We need the visible half of a housing for the elbow of a desk lamp's arm, with no screw head showing. The halves meet at the elbow's middle plane; depths count from there. Positions are in mm from the lower outer pivot, x forward, y up.

- The outer links turn at (0, 0) and (42, 19.5), the inner ones at (19.4, −10.3) and (44.3, −2.4).
- The lower links leave downward and stand at 80 to 109 degrees to the horizontal. The upper ones leave forward, from 41 degrees down to 53 up. Their backs are 8 mm from the pivots and their sides 11.8 mm deep.
- Pivot screws reach 14.9 mm.
- A steel plate at 8 to 10 mm has holes of 6.4 mm at (19, 7) and 3.2 mm at (30, 13).

A 2.9 x 22 tapping screw comes from behind at (19, 7), its head seated 14 mm behind the middle plane. A mains lead passes inside and must stay out of reach. The load is no more than knocks and wiping. Annual quantity: 20,000.

Fingers and a mains lead have to be kept apart here, and the part is in full view, so it is a moulded ABS shell with 2 mm walls, 1 degree of draft and a 3 mm rounded edge.

The shell is 17.5 mm deep, which leaves 0.6 mm between its inside and the pivot screws. Two openings follow the sweep of the lower and the upper links. They are 12.4 mm deep, so the front face runs unbroken over the joint while the links pass behind it.

The screw comes from the rear. Here it meets a blind 6 mm boss that goes through the plate's 6.4 mm hole to the middle plane, and the screw goes 8 mm into it. Its point takes about 2.3 mm of that, so 5.7 mm of full thread holds. That is about twice the screw's diameter and enough for a cover that takes only knocks. The front face therefore stays plain. A 3 mm peg in the second hole stops the cover from turning about the screw, and a rib 1.3 mm thick next to it rests on the plate and sets the depth.

CAD program (OpenSCAD, mm):

```openscad
// Elbow cover front.

$fn = 96;
eps = 0.01;

WALL = 2;
DRAFT = 1;

function polar(r, angle) = r * [cos(angle), sin(angle)];

SPACING = 22;
BACK = 8;
// the way from the inner pivot to the outer one
LOWER_SET = 152;
UPPER_SET = 96;
SHEET = 1;
PLATE_T = 2;
PLATE_GAP = 16;
NYLON_T = 0.8;
PLATE_OUT = PLATE_GAP / 2 + PLATE_T;
END_OUT = PLATE_OUT + NYLON_T + SHEET;
INNER_EDGE = 11.5;
SPACER_D = 7;
CLOSED = asin((INNER_EDGE + SPACER_D / 2) / SPACING);  // the inner link meets a spacer
LOWER_RANGE = [80, LOWER_SET - CLOSED];
UPPER_RANGE = [UPPER_SET - 180 + CLOSED, UPPER_SET - CLOSED];
LOWER_B = polar(-SPACING, LOWER_SET);
UPPER_B = polar(-SPACING, UPPER_SET);
ORIGIN = [0, 0];
ELBOW_A = [42, 19.5];
COVER_HALF = 17.5;
COVER_EDGE = 3;
MOUTH_HALF = END_OUT + 0.6;
BOSS_D = 6;
PEG_D = 3;
// x, y and radius of each corner
CORNERS = [
    [-11, -7.5, 10], [23, -21.5, 10], [50, -8.5, 8], [57.5, 27, 10],
    [42, 35, 20], [16, 25, 80], [-8.5, 11, 12]
];
SCREW = [19, 7];
PEG = [30, 13];
PILOT = 2.3;  // for 2.9 mm tapping screws
EDGE_STEPS = 12;  // facets across a round edge

function reversed(list) = [for (i = [len(list) - 1 : -1 : 0]) list[i]];

// The corners of a counterclockwise polygon after its sides move in by d.
function move_in(points, d) =
    let (
        n = len(points),
        normals = [
            for (i = [0 : n - 1])
                let (side = points[(i + 1) % n] - points[i])
                [-side.y, side.x] / norm(side)
        ]
    )
    [
        for (i = [0 : n - 1])
            let (a = normals[(i + n - 1) % n], b = normals[i])
            points[i] + (a + b) * (d / (1 + a * b))
    ];

// A convex counterclockwise polygon with rounded corners.
function outline(points, radii) =
    let (
        n = len(points),
        ways = [
            for (i = [0 : n - 1])
                let (side = points[(i + 1) % n] - points[i])
                atan2(side.y, side.x)
        ]
    )
    [
        for (i = [0 : n - 1])
            let (
                r = radii[i],
                centre = move_in(points, r)[i],
                first = ways[(i + n - 1) % n],
                turn = (ways[i] - first + 360) % 360,
                steps = max(8, ceil(turn * $fn / 360))
            )
            for (k = [0 : steps])
                centre + polar(r, first - 90 + turn * k / steps)
    ];

function at_height(points, z) = [for (p = points) [p.x, p.y, z]];

// A solid through counterclockwise layers of equally many points, from the lowest up.
module loft(layers) {
    n = len(layers[0]);
    top = (len(layers) - 1) * n;
    polyhedron(
        points = [for (layer = layers) for (p = layer) p],
        faces = concat(
            [[for (i = [0 : n - 1]) i]],
            [[for (i = [n - 1 : -1 : 0]) top + i]],
            [
                for (k = [0 : n : top - n], i = [0 : n - 1])
                    let (j = (i + 1) % n)
                    for (face = [[k + i, k + n + i, k + n + j], [k + i, k + n + j, k + j]])
                        face
            ]
        ),
        convexity = 4
    );
}

// A round boss or core, d across at z0, that narrows by its draft toward z1.
module taper(at, d, z0, z1, draft = DRAFT) {
    h = abs(z1 - z0);
    end = d - 2 * h * tan(draft);
    translate([at.x, at.y, min(z0, z1)])
        cylinder(h = h, d1 = z0 < z1 ? d : end, d2 = z0 < z1 ? end : d);
}

// A counterclockwise polygon drawn out from z0 to z1, narrowing by its draft.
module prism(points, z0, z1) {
    start = at_height(points, z0);
    end = at_height(move_in(points, abs(z1 - z0) * tan(DRAFT)), z1);
    loft(z0 < z1 ? [start, end] : [end, start]);
}

// What two links on the pivots a and b sweep, from the way first (on a's side) to the way last.
function mouth(a, b, first, last) =
    let (
        side = first > last ? 90 : -90,
        p = a + polar(BACK + 1, first + side),
        q = b + polar(BACK + 1, last - side),
        points = [
            p,
            p + polar(70, first),
            (a + b) * 0.5 + polar(70, (first + last) / 2),
            q + polar(70, last),
            q,
            b,
            a
        ]
    )
    first > last ? reversed(points) : points;

// A drafted block with a round edge, or the room that lies inset inside it.
module cushion(corners, half, inset = 0, z0 = 0) {
    points = [for (c = corners) [c.x, c.y]];
    h = half - inset;
    r = COVER_EDGE - inset;
    edge_in = (r + (h - r) * sin(DRAFT)) / cos(DRAFT);  // centre of the round edge
    // how far the wall leans in, and the height
    profile = concat(
        [[z0 * tan(DRAFT), z0]],
        [
            for (k = [0 : EDGE_STEPS])
                let (t = DRAFT + (90 - DRAFT) * k / EDGE_STEPS)
                [edge_in - r * cos(t), h - r + r * sin(t)]
        ]
    );
    loft([
        for (s = profile)
            let (d = inset + s[0])
            at_height(outline(move_in(points, d), [for (c = corners) c[2] - d]), s[1])
    ]);
}

low = LOWER_RANGE;
up = UPPER_RANGE;
inside = COVER_HALF - WALL;

// the back wall ends bluntly
module shell() {
    difference() {
        cushion(CORNERS, COVER_HALF);
        cushion(CORNERS, COVER_HALF, WALL, -eps);
        prism(mouth(ORIGIN, LOWER_B, low[0] + 160, low[1] + 180), -eps, MOUTH_HALF);
        prism(mouth(ELBOW_A, ELBOW_A + UPPER_B, up[1], up[0]), -eps, MOUTH_HALF);
    }
}

// peg with its cross rib
module peg() {
    x = (PEG_D + 3) / 2;
    y = 1.3 / 2;
    rib = [for (c = [[-1, -1], [1, -1], [1, 1], [-1, 1]]) PEG + [c.x * x, c.y * y]];
    taper(PEG, PEG_D + 0.1, inside + eps, PLATE_GAP / 2);
    prism(rib, inside + eps, PLATE_OUT);
}

difference() {
    union() {
        shell();
        peg();
        // screw boss
        taper(SCREW, BOSS_D, inside + eps, 0, 0.5);
    }
    taper(SCREW, PILOT + 0.1, -eps, inside, 0.5);
}
```
